The front housing of a robot wrist holds the tool flange's bearing. Count from the tilt axis: the reducer's ring, 43 mm square, ends at 33 mm with a 40 mm spigot 2 mm long and takes four M3 screws at ±17.5 mm. The bearing's outer ring, 36 mm across, lies from 48.5 to 56.5 mm. A sleeve just under 40 mm across, running from the reducer, pushes it forward with up to 3.7 kN against a 0.5 mm shim. Ahead of it goes a 25 × 32 × 4 mm seal. The turning flange, 40 mm across, starts at 63 mm. The whole swings in a slot 44 mm wide. Bending reaches 65 N m, and the wrist is hosed down. Annual quantity: 1,000.

Pilot and bearing seat decide how true the flange runs, so both are turned in one chucking: 40 mm for the spigot and sleeve, then 36 mm for the bearing. A shoulder at 57 mm takes the shim and the clamping force, and a 32 mm bore holds the seal.

The rear flange is 7 mm thick and cut to 43 mm square, which leaves 0.5 mm each side in the slot. The M3 heads reach in to 24.75 − 2.75 = 22 mm from the axis, so the neck may be 42.6 mm across and no more than a little over. That leaves a wall of 1.3 mm round the sleeve, the weakest place. Bending gives 65,000 / 1,690 = 38 N/mm² there, and the clamping force 3,700 / 169 = 22. Together they make 60 N/mm², far below what 7075-T6 bears. The front end is 40 mm across, flush with the tool flange, and stops 1 mm short of it. Anodising protects the outside.

CAD program (CadQuery, mm):

```python
"""Wrist nose."""

import cadquery as cq

LEAD_IN = 0.4
SHIM_T = 0.5
CLEAR = {2.5: 2.9, 3: 3.4, 4: 4.5, 5: 5.5, 6: 6.6, 8: 9, 12: 13.5}


def corners(x, y):
    return ((x, y), (-x, y), (-x, -y), (x, -y))


TILT_HALF = 21.5
TILT_NECK = 25
ROLL_SPLINE = (TILT_NECK, 33)
ROLL_PILOTS = (39, 40)
ROLL_CORNER_D = 58
NOSE_SCREWS = corners(17.5, 17.5)
SPINDLE_BEARING = (20, 36, 8)
SPINDLE_BEARING_Z = 48.5
NOSE_FLANGE, NOSE_D, NOSE_END, NOSE_SEAL = 40, 42.6, 62, (25, 32)
FLANGE_D = 40

SPINDLE_SHOULDER = SPINDLE_BEARING_Z + SPINDLE_BEARING[2]

start = ROLL_SPLINE[1]
nose_top = SPINDLE_BEARING_Z + 2
bearing_low = SPINDLE_BEARING_Z - 0.5
bearing_high = SPINDLE_SHOULDER + SHIM_T

# (radius, z), with a lead-in on each edge that stands out
outer = [
    (ROLL_CORNER_D / 2 - LEAD_IN, start),
    (ROLL_CORNER_D / 2, start + LEAD_IN),
    (ROLL_CORNER_D / 2, NOSE_FLANGE - LEAD_IN),
    (ROLL_CORNER_D / 2 - LEAD_IN, NOSE_FLANGE),
    (NOSE_D / 2, NOSE_FLANGE),
    (NOSE_D / 2, nose_top - LEAD_IN),
    (NOSE_D / 2 - LEAD_IN, nose_top),
    (FLANGE_D / 2, nose_top),
    (FLANGE_D / 2, NOSE_END - LEAD_IN),
    (FLANGE_D / 2 - LEAD_IN, NOSE_END),
]
inner = [
    (ROLL_PILOTS[1] / 2 + LEAD_IN, start),
    (ROLL_PILOTS[1] / 2, start + LEAD_IN),
    (ROLL_PILOTS[1] / 2, bearing_low),
    (SPINDLE_BEARING[1] / 2 + LEAD_IN, bearing_low),
    (SPINDLE_BEARING[1] / 2, bearing_low + LEAD_IN),
    (SPINDLE_BEARING[1] / 2, bearing_high),
    (NOSE_SEAL[1] / 2 + LEAD_IN, bearing_high),
    (NOSE_SEAL[1] / 2, bearing_high + LEAD_IN),
    (NOSE_SEAL[1] / 2, NOSE_END - LEAD_IN),
    (NOSE_SEAL[1] / 2 + LEAD_IN, NOSE_END),
]

# A turned piece whose flange is cut to the same square as the reducer's ring.
square = cq.Workplane("XY", origin=(0, 0, start)).rect(2 * TILT_HALF, 2 * TILT_HALF).extrude(NOSE_END - start)
nose = (
    cq.Workplane("XZ")
    .polyline(outer + inner[::-1])
    .close()
    .revolve(360, (0, 0, 0), (0, 1, 0))
    .intersect(square)
)

screw_holes = (
    cq.Workplane("XY", origin=(0, 0, start))
    .pushPoints(NOSE_SCREWS)
    .circle(CLEAR[3] / 2)
    .extrude(NOSE_FLANGE - start)
)

result = nose.cut(screw_holes)
```
